A thigh pad's frame tips on this stub shaft, up to 80° each way, at walking pace. The shaft stands on a flat plate, 26 × 24 mm, which is z 0.

- Fixing: four countersunk M3 screws at x ±8, y ±7.5 mm, into threads under the plate.
- Running on it: two drawn cup needle bearings, 12 × 16 × 8 mm each, end to end from z 3, in a hub 20 mm across whose underside is also at z 3. The needles run directly on your shaft. At each end the bearings' bore opens to 13.4 mm, 0.8 mm deep.
- On top: a retaining disc of 17.5 mm with one central M3 screw. The bearings need a little end play under it.

The pad pushes 170 N at right angles to the shaft, 100 mm below z 0, beyond the plate. It hangs on a moving leg, so every gram counts. Ten a year.

Needles that run on the shaft need a hard, ground raceway, so this is 16MnCr5, turned, case-hardened and ground to 12 mm.

The push acts 103 mm from the shaft's root and bends it with 17.5 N m. A 9 mm hollow from below saves weight and leaves a section modulus of 116 mm³, so the root sees about 150 MPa. A ground fillet of 0.6 mm eases that corner, but at a twentieth of the diameter it still about doubles the stress, to some 300 MPa. That is half the yield of the steel's core, about 600 MPa. The fillet reaches 13.2 mm across, inside the bearing's open end. The hollow stops 4 mm short of the top, which leaves metal for the M3 thread.

The flange is 24 × 23 × 2.5 mm and takes the four screws with their heads flush. A collar of 18 mm rises another 0.5 mm to z 3. It carries the bearings' ends and lifts the turning hub clear of the screw heads.

The shaft ends at z 19.1. The two bearings fill 16 mm, so the retaining disc leaves them 0.1 mm of end play.

CAD program (build123d, mm):

```python
"""Pivot shaft."""

from build123d import *

CLEAR = {3: 3.4, 4: 4.5}  # clearance holes by thread
SINK = {d: 2.24 * d for d in CLEAR}  # countersinks for ISO 10642
LEAD_IN = 0.3
END_PLAY = 0.1
CARRIAGE_HOLES = (16, 15)
PIVOT_D, PIVOT_BORE, PIVOT_ROOT, PIVOT_COLLAR, PIVOT_FLANGE, PIVOT_FLANGE_T = 12, 9, 0.6, (18, 0.5), (24, 23), 2.5
NEEDLE_L = 8
UP = Align.CENTER, Align.CENTER, Align.MIN


def turned(section):
    """A solid of revolution about z from (diameter, z) corners."""
    with BuildPart() as blank:
        with BuildSketch(Plane.XZ):
            Polygon(*[(d / 2, z) for d, z in section], align=None)
        revolve(axis=Axis.Z)
    return blank.part


def grid(dx, dy):
    return [(x * dx, y * dy) for x in (-1, 1) for y in (-1, 1)]


CARRIAGE_SCREWS = grid(CARRIAGE_HOLES[0] / 2, CARRIAGE_HOLES[1] / 2)
PIVOT_SHOULDER = PIVOT_FLANGE_T + PIVOT_COLLAR[1]
PIVOT_TOP, PIVOT_FLOOR = PIVOT_SHOULDER + 2 * NEEDLE_L + END_PLAY, 4
PIVOT_HOLLOW = PIVOT_TOP - PIVOT_FLOOR - 0.18 * PIVOT_BORE  # to the drill's cone


def pivot_flange():
    with BuildSketch() as plan:
        RectangleRounded(*PIVOT_FLANGE, 4)
    return plan.sketch


flange, hollow = pivot_flange(), turned([(0, 0), (PIVOT_BORE, 0), (PIVOT_BORE, PIVOT_HOLLOW), (0, PIVOT_TOP - PIVOT_FLOOR)])
with BuildPart() as shaft:
    Cylinder(PIVOT_COLLAR[0] / 2, PIVOT_SHOULDER, align=UP)
    Cylinder(PIVOT_D / 2, PIVOT_TOP, align=UP)
    root, end = shaft.edges().filter_by(GeomType.CIRCLE).filter_by(lambda e: e.radius < PIVOT_D / 2 + 0.1).sort_by(Axis.Z)
    chamfer(end, LEAD_IN)
    fillet(root, PIVOT_ROOT)
    extrude(flange, amount=PIVOT_FLANGE_T)
    add(hollow, mode=Mode.SUBTRACT)
    Hole(3 / 2)
    with Locations(*[(x, y, PIVOT_SHOULDER) for x, y in CARRIAGE_SCREWS]):
        CounterSinkHole(CLEAR[3] / 2, SINK[3] / 2 + PIVOT_COLLAR[1], PIVOT_SHOULDER, 90)

result = shaft.part
```
